- The outer arm of a folding quadcopter, from the hinge to the motor. The motor's leads run inside it.
- Datum: the shoulder on which it stops in its hinge sleeve. The sleeve grips it from there to 56 mm, in a 50.1 mm bore.
- Two 3 mm spring pins enter level from both sides, 6 mm from the shoulder.
- The tip lies at 442 mm. A motor mount for a 50 mm round clamps onto it.
- Peak thrust is 150 N upward at the tip; the whole arm should rise no more than 5 mm.
- Leads: a bundle of 20 mm.
- The frame has to stay light: aim for less than 150 g.
- 800 a year, for outdoor use.

Both neighbours want a 50 mm round, so only material and wall are open. I take phenolic laminate tube with a 1.5 mm wall, sawn to 442 and cross-drilled 3.1 at 6 mm from one end. It weighs about 136 g. Aluminium of this section would weigh twice that.

Bending is worst at the sleeve's mouth: 150 N x 386 mm = 58 N m, which is 22 MPa on a section modulus of 2,690 mm³. Strength is ample.

Stiffness isn't. At 7 GPa the tip rises 6.1 mm from this tube alone, so the 5 mm target is missed. A 2 mm wall would still give 4.7 mm, leave almost nothing for the rest of the arm, and break the weight limit. The real cure is a stiffer laminate, such as carbon-epoxy, in the same 50 mm round but with a 1.2 mm wall. At 1.6 g/cm³ that weighs 130 g, where a 1.5 mm wall would come to 162 g and break the weight limit. With 50 GPa along the tube, the tip then rises about 1 mm from this tube alone.

The part in CadQuery (millimetres):

```python
"""Arm tube."""

import cadquery as cq

WHEELBASE = 1620
ARM_D, ARM_WALL = 50, 1.5  # takes a 50 mm clamp-on motor mount
SOCKET_DEPTH = 56
KEY_HOLE = 3.1
KEY_AT = 6
FACE_R = 362
MOVING_L = 62
ARM_START = MOVING_L - SOCKET_DEPTH
ARM_L = WHEELBASE / 2 - FACE_R - ARM_START


def tube(d, wall, length):
    return cq.Workplane("XY").circle(d / 2).circle(d / 2 - wall).extrude(length)


key_hole = (
    cq.Workplane("XZ")
    .center(0, KEY_AT)
    .circle(KEY_HOLE / 2)
    .extrude(ARM_D, both=True)
)
arm = tube(ARM_D, ARM_WALL, ARM_L).cut(key_hole)

result = arm
```
